Cover of a laboratory hotplate stirrer; weekly spills must stay out. In mm from the front edge's middle on the bench (x right, y back, z up):
- Tray rim (y,z): (0,28.2), (83.6,62), (97.6,62), (102,57.5), (257.7,57.5), (276.2,13); 3 thick, 159.4 wide. M4 screws from below, z 43: (±60,100), (±60,229).
- Plate, 340 °C, axis (0,185): three M4 studs, radius 48 at 30/150/270°, seat z 65, up to 119 N each.
- Ø56 magnet on that axis, to z 83; Ø7 heater tubes (-46.5,179.5), (-46.5,190.5); leads (45,185).
- Under the magnet, motor screw heads (±23,162), (±23,208), to z 52.9.
- Two heat shields on the studs, z 65 and 75: holes Ø72 round the magnet, Ø13.5 round the leads.
- Controls on a 22° plane, (u,v) from (0,0,32): Ø7 bushes (7.5,23.5), (49.5,23.5); lamps (7.5,51), (49.5,51); 63×31 display (-33,64); board 11.5 below, M3 at (-60,24), (28.5,22), (62,38), (60,78), (10,78).
- 124×42×0.5 pane (-6,64) under 153 wide film.
- M10×1.5 rod, 15 deep, at (67,242).
- M4 screws, z 50: (28,240), (62,208) earth the cover and the plate; (-47,166), (46,163) hold cable clips.
- Sockets in the tray's rear wall, y 257: x ±60, z 18 to 54, plugged in from behind.
- Our aluminium foundry's dies may have two slides; 10,000 a year.

Water will lie on the deck, so every opening in it stands higher. A dam 16.5 mm high rings the magnet, and the leads' chimney is as tall. The stud seats rise 4 mm and the heater tubes' seat 3.5 mm. The rod's socket is blind. The deck also lies 4.5 mm below the panel's crest, so a spill meets a step before it reaches the controls.

In sheet metal, the dam, chimney and seats would have to be drawn or welded on. I cast them in A380 with a 3 mm skin and powder coat it. The two earth screws' seats are masked, since the coat insulates and they must stay bare metal.

The die needs no slide. The panel's openings and the display board's pillars run vertically, along the die's pull.

The magnet's opening is 62 mm at its narrowest, 3 mm clear all round. A lip drops 2 mm inside the tray's rim, with 0.5 mm of play, and guides the cover on; the M4 screws locate it, with 0.25 mm a side in the tray's 4.5 mm holes. A 1.5 mm sill keeps drips from each shaft.

CAD program (CadQuery, mm):

```python
"""Upper shell."""

import math
import cadquery as cq

WIDTH, LENGTH, CORNER_R, EDGE_R = 160, 280, 9, 2
WALL, DRAFT, CORE_DRAFT, BOSS_DRAFT = 3, 1, 1.5, 2.5
BASE_Z, NOSE_Z, CREST_Z, DECK_Z = 13, 32, 65.5, 61
SLOPE, CREST_R, STEP_Y, BACK_Y = 22, 20, 99, 260
SEAM, REVEAL = 3.5, 0.3  # the seam runs this far under the top; the tray stands this far in
LIP, LIP_PLAY, RIM = 2, 0.5, 6.5
TOWER_Y = 250
BAY_X, BAY_Y, BAY_WALL = 61, 257, 4  # the socket bay between the rear legs
ROD_AT, ROD_BOSS_D, ROD_PAD, ROD_DEPTH = (67, 242), 18, 1.5, 15  # M10 socket for the foot of a 12 mm stand rod
CASE_SCREWS, CASE_BOSS_Z = [(x, y) for x in (-60, 60) for y in (100, 229)], 43
LID_EARTHS = [(28, 240), (62, 208)]
LID_BOSS_Z = 50
LID_CLIPS = [(-47, 166), (46, 163)]
TAN = math.tan(math.radians(SLOPE))
CREST_Y = (CREST_Z - NOSE_Z) / TAN
ROD_FLOOR_Z = DECK_Z + ROD_PAD - ROD_DEPTH
PANEL = cq.Plane((0, 0, NOSE_Z), (1, 0, 0), (0, -math.sin(math.radians(SLOPE)), math.cos(math.radians(SLOPE))))
OVERLAY_W, OVERLAY_T, OVERLAY_FROM, OVERLAY_END, OVERLAY_RS = 153, 0.25, 3, 96, (6, 4)
LCD_AT = (-33, 64)
LAMP_Y = 51
LAMP = (5, 2, 7)
KNOB_XS = (7.5, 49.5)
KNOB_Y = 23.5
PANE = (124, 42, 0.5)
PANE_AT = (-6, 64)
GLASS = (63, 31, 2.8)
SILL_D, SILL_H = 13, 1.5  # under each knob a sill keeps drips from the shaft
DISPLAY_Z = -11.5
DISPLAY_SCREWS = [(-60, 24), (28.5, 22), (62, 38), (60, 78), (10, 78)]
AXIS_Y = 185
POST_R = 48
POSTS = (30, 150, 270)
SHIELD_Z = 65
OPENING_D, DAM_D, DAM_Z, GUARD_Z = 62, 67.5, 77.5, 53.5
CHIMNEY_X, CHIMNEY_D, CHIMNEY_BORE = 45, 11.5, 6.3  # takes the sensors' leads and the plate's earth wire through the shields
STUD_HOLE = 5
STUD_PAD_D = 13
TUBES = [(-46.5, -5.5), (-46.5, 5.5)]
TUBE_D = 7
PITCH = {3: 0.5, 4: 0.7, 5: 0.8, 10: 1.5}
AXIS = (0, AXIS_Y, 0)


def ring(angles, r):
    return [(r * math.cos(math.radians(a)), r * math.sin(math.radians(a))) for a in angles]


def on_panel(x, y, z=0):
    return PANEL.toWorldCoords((x, y, z))


# mouth, direction, thread, depth
UPPER_TAPS = [*[(cq.Vector(*at, CASE_BOSS_Z), cq.Vector(0, 0, 1), 4, 9) for at in CASE_SCREWS],
              *[(cq.Vector(*at, LID_BOSS_Z), cq.Vector(0, 0, 1), 4, 7.5) for at in LID_EARTHS + LID_CLIPS],
              *[(on_panel(*at, DISPLAY_Z), PANEL.zDir, 3, 5.5) for at in DISPLAY_SCREWS],
              (cq.Vector(*ROD_AT, DECK_Z + ROD_PAD), cq.Vector(0, 0, -1), 10, ROD_DEPTH)]


def tapped(taps):
    """What drill and tap take away; under a blind thread a flat drill goes 1.5 pitches on."""
    threads = [cq.Solid.makeCylinder(d / 2, depth, mouth, way) for mouth, way, d, depth in taps]
    drills = [cq.Solid.makeCylinder((d - PITCH[d]) / 2, depth + 1.5 * PITCH[d], mouth, way)
              for mouth, way, d, depth in taps]
    return cq.Workplane(obj=cq.Compound.makeCompound(threads)).union(
        cq.Workplane(obj=cq.Compound.makeCompound(drills)))


def drafted(outline, start, end, draft):
    """A prism with that outline at height start, which narrows toward height end."""
    return cq.Workplane(origin=(0, 0, start)).placeSketch(outline).extrude(end - start, taper=draft)


def bosses(places, d, tip, root, draft=BOSS_DRAFT):
    """Cones that are d across at height tip and widen toward height root."""
    r = d / 2 + abs(tip - root) * math.tan(math.radians(draft))
    low, high = (r, d / 2) if tip > root else (d / 2, r)
    cones = [cq.Solid.makeCone(low, high, abs(tip - root), cq.Vector(*at, min(tip, root))) for at in places]
    return cq.Workplane(obj=cq.Compound.makeCompound(cones))


def patch(x0, x1, y0, y1, r):
    return (cq.Sketch().push([((x0 + x1) / 2, (y0 + y1) / 2)]).rect(x1 - x0, y1 - y0)
            .reset().vertices().fillet(r).reset())


def plan(inset, back=LENGTH + 20):
    """The case's outline from above; the sloping back cuts it short."""
    return patch(inset - WIDTH / 2, WIDTH / 2 - inset, inset, back, CORNER_R - inset)


def under(depth):
    """All that lies deeper than depth under the case's top: panel, crest, step, deck and sloping back."""
    lean = (LENGTH - BACK_Y) / (DECK_Z - BASE_Z)
    crest, deck = CREST_Z - depth, DECK_Z - depth
    crest_y = CREST_Y + depth * math.tan(math.radians(SLOPE / 2))
    step_y = STEP_Y - depth * math.tan(math.radians(22.5))
    back_y = BACK_Y - depth * (math.hypot(1, lean) - lean)
    top = [(crest_y, crest), (step_y, crest), (step_y + CREST_Z - DECK_Z, deck), (back_y, deck)]
    region = (
        cq.Workplane("YZ", origin=(-WIDTH, 0, 0))
        .polyline([(-60, -60), (back_y + lean * (deck + 60), -60), *top[::-1], (-60, crest - (crest_y + 60) * TAN)])
        .close()
        .extrude(2 * WIDTH)
    )
    for (y, z), r in zip(top, (CREST_R - depth, 4 - depth, 2 + depth, 4 - depth)):
        region = region.edges(cq.selectors.NearestToPointSelector((0, y, z))).fillet(max(r, 0.5))
    return region


def panel_window(at, w, h, depth):
    """An opening along the die's pull that is w x h, square to the panel, down to that depth."""
    low, high = on_panel(at[0], at[1] - h / 2), on_panel(at[0], at[1] + h / 2, -depth)
    return drafted(patch(low.x - w / 2, low.x + w / 2, low.y, high.y, 1), CREST_Z + 1, low.z - 2 * WALL, DRAFT)


def upper_room():
    """The hollow under the upper shell's skin."""
    return (
        drafted(plan(RIM, TOWER_Y + 1), BASE_Z + 7, CREST_Z, CORE_DRAFT)
        .intersect(under(WALL))
        .union(bosses(ring(POSTS, POST_R), 11, DECK_Z, DECK_Z - WALL - 0.5, 10).translate(AXIS))  # seats of the post nuts
    )


def leg_gap():
    """Opens the sloping back over the sockets, and leaves two legs."""
    return drafted(patch(-BAY_X - 1, BAY_X + 1, BAY_Y - BAY_WALL, LENGTH + 40, 2), BASE_Z, DECK_Z - SEAM, CORE_DRAFT)


def upper_casting():
    inside = (
        bosses(CASE_SCREWS, 8, CASE_BOSS_Z, CREST_Z, CORE_DRAFT)
        .union(bosses(LID_EARTHS + LID_CLIPS, 8.5, LID_BOSS_Z, DECK_Z))
        .union(bosses([(0, AXIS_Y)], DAM_D, GUARD_Z, DECK_Z))  # keeps wires from the rotor
        .union(bosses([ROD_AT], ROD_BOSS_D - 1, ROD_FLOOR_Z, DECK_Z, CORE_DRAFT))
        .union(bosses([ROD_AT], ROD_BOSS_D - 9, ROD_FLOOR_Z - 4, ROD_FLOOR_Z, 45))  # shuts the socket's end
    )
    # pillars drawn along the pull, with ends parallel to the panel
    above = cq.Workplane(PANEL).workplane(offset=DISPLAY_Z).rect(2 * WIDTH, 2 * LENGTH).extrude(CREST_Z)
    for at in DISPLAY_SCREWS:
        x, y, z = on_panel(*at, DISPLAY_Z).toTuple()
        pillar = drafted(patch(x - 4, x + 4, y - 6.5, y + 4, 3.5), z + 14, z - 3, BOSS_DRAFT)
        inside = inside.union(pillar.intersect(above))
    inside = inside.intersect(under(1))

    # drops inside the tray's rim
    lip = (
        drafted(plan(REVEAL + WALL + LIP_PLAY, BAY_Y - BAY_WALL), CREST_Z + 1, BASE_Z, CORE_DRAFT)
        .intersect(under(1))
        .cut(under(SEAM + LIP))
    )

    shell = drafted(plan(0), CREST_Z + 1, BASE_Z, DRAFT).intersect(under(0))
    skin = shell.faces().filter(lambda f: f.normalAt().z > 0.1).edges().vals()
    sides = shell.faces().filter(lambda f: -0.1 < f.normalAt().z < 0).edges()
    shell = sides.filter(lambda e: any(e.isSame(s) for s in skin)).fillet(EDGE_R)
    shell = shell.cut(under(SEAM)).union(lip)

    # every opening in the deck stands above a spill
    x, y = TUBES[1]
    tube_pad = drafted(patch(x - 6.5, x + 6.5, -y - 6.5, y + 6.5, 6), DECK_Z - 0.5, SHIELD_Z - 0.5, 10)
    shell = (
        shell
        .union(bosses([(0, 0)], DAM_D, DAM_Z, DECK_Z - 0.5, CORE_DRAFT).translate(AXIS))
        .union(bosses([(CHIMNEY_X, 0)], CHIMNEY_D, DAM_Z, DECK_Z - 0.5, CORE_DRAFT).translate(AXIS))
        .union(bosses(ring(POSTS, POST_R), STUD_PAD_D, SHIELD_Z, DECK_Z - 0.5, 30).translate(AXIS))
        .union(tube_pad.translate(AXIS))
        .union(bosses([ROD_AT], ROD_BOSS_D - 2, DECK_Z + ROD_PAD, DECK_Z - 0.2, 30))
        .cut(upper_room())
        .union(inside)
        .cut(leg_gap())
        .cut(bosses([ROD_AT], 7, ROD_FLOOR_Z, DECK_Z + ROD_PAD))  # cored for the tap's drill
    )

    edge = OVERLAY_W / 2 + 0.2
    recess = drafted(patch(-edge, edge, on_panel(0, OVERLAY_FROM).y - 0.3, OVERLAY_END + 0.3, OVERLAY_RS[1]),
                     CREST_Z + 1, NOSE_Z - 1, 0)
    shell = (
        shell
        .cut(recess.cut(under(OVERLAY_T)))
        .cut(panel_window(PANE_AT, PANE[0] + 1, PANE[1] + 1.2, 0.8).cut(under(OVERLAY_T + PANE[2])))
        .cut(panel_window(LCD_AT, GLASS[0] + 1.5, GLASS[1] + 5, WALL))
    )
    for x in KNOB_XS:
        shell = shell.cut(panel_window((x, LAMP_Y), LAMP[0] + 1.5, LAMP[1] + 1.5, WALL))

    shafts = [on_panel(x, KNOB_Y, -WALL / 2).toTuple()[:2] for x in KNOB_XS]
    sills = bosses(shafts, SILL_D, CREST_Z - 15, NOSE_Z).intersect(under(-SILL_H)).cut(under(1))
    shell = shell.union(sills).cut(bosses(shafts, 9, NOSE_Z, CREST_Z - 15))

    for places, d in (([(0, 0)], OPENING_D), ([(CHIMNEY_X, 0)], CHIMNEY_BORE), (ring(POSTS, POST_R), STUD_HOLE), (TUBES, TUBE_D + 0.3)):
        shell = shell.cut(bosses(places, d, DECK_Z - WALL, DAM_Z).translate(AXIS))
    return shell.cut(bosses([(0, 0)], OPENING_D, DECK_Z - WALL, GUARD_Z, 5).translate(AXIS))


result = upper_casting().cut(tapped(UPPER_TAPS))
```
